The upright behind the wearer of a powered walking frame links the pelvis to a head that carries a 4 kg battery pack. Measure everything from the post's foot.

- Lower socket: 25.43 mm bore, 32 deep, foot on its floor. An M6 screw crosses it fore and aft at 14 mm.
- Upper socket: same bore, 36 deep, its floor at 575 mm. An M6 screw crosses it fore and aft at 567 mm.
- A braid of 12 wires enters from the rear at 552 mm, runs down inside and forks at about 60 mm into two of 6 mm, which leave to left and right at 14 mm.
- Both hip drives together bend the post fore and aft with 151 N m at the lower socket.
- Sweat and indoor air.
- Two a year, and both ends must come apart for service.

A ground tube fits the sockets at its stock diameter of 25.4 mm, so it only needs sawing to 575 mm, drilling, rounding by hand of the edges that the wires pass, and plating. The nickel may be at most 0.01 mm thick: that makes 25.42 mm, and 0.015 mm would already fill the 25.43 mm bores. The 20.2 mm bore leaves room for the braid.

The wall is then 2.6 mm and the section modulus 965 mm³, so 151 N m gives 157 MPa in the plain tube. The holes near the foot are the weak place: I estimate 630 MPa there, still to be tested. That rules out 7075 aluminium, which yields at about 500, so the tube is quenched and tempered 42CrMo4, nickel-plated against sweat.

The 12 mm wire holes at the foot face left and right, where fore-and-aft bending stresses the wall least. The 6.1 mm screw holes are close-fitting. At the top a 14 mm hole goes through the rear wall only.

CAD program (build123d, mm):

```python
"""Spine post."""

from build123d import *

BAR_Z = 1000
HEAD_Z = 1553
CROSS_HOLE = 6.1
TUBE_D = 25.4
POST_BORE = 20.2
HUB_H = 36
HUB_POST_DEPTH = 32
WIRE_WAY, POST_FOOT_WAY = 14, 12  # holes for the wires, at the top and at the foot; every edge on their way is rounded by hand
COLLAR_POST_END = 8
INLET_Z = -15
POST_FROM = BAR_Z + HUB_H / 2 - HUB_POST_DEPTH
POST_L = HEAD_Z + COLLAR_POST_END - POST_FROM
UP = (Align.CENTER, Align.CENTER, Align.MIN)
DOWN = (Align.CENTER, Align.CENTER, Align.MAX)


def hole(mouths, out, d, depth, lead=0):
    """Holes that open toward out, with a lead-in chamfer."""
    with Locations(*[Plane(mouth, z_dir=out) for mouth in mouths]):
        Cylinder(d / 2, depth, align=DOWN, mode=Mode.SUBTRACT)
        if lead:
            Cone(d / 2, d / 2 + lead, lead, align=DOWN, mode=Mode.SUBTRACT)


def cross_hole(centres, along, d):
    with Locations(*[Plane(centre, z_dir=along) for centre in centres]):
        Hole(d / 2)


X, Y, Z = Vector(1, 0, 0), Vector(0, 1, 0), Vector(0, 0, 1)

with BuildPart() as post:
    Cylinder(TUBE_D / 2, POST_L, align=UP)
    Hole(POST_BORE / 2)
    cross_hole([Z * (BAR_Z - POST_FROM), Z * (HEAD_Z - POST_FROM)], Y, CROSS_HOLE)
    cross_hole([Z * (BAR_Z - POST_FROM)], X, POST_FOOT_WAY)
    hole([(0, TUBE_D / 2, HEAD_Z + INLET_Z - POST_FROM)], Y, WIRE_WAY, TUBE_D / 2)

result = post.part
```
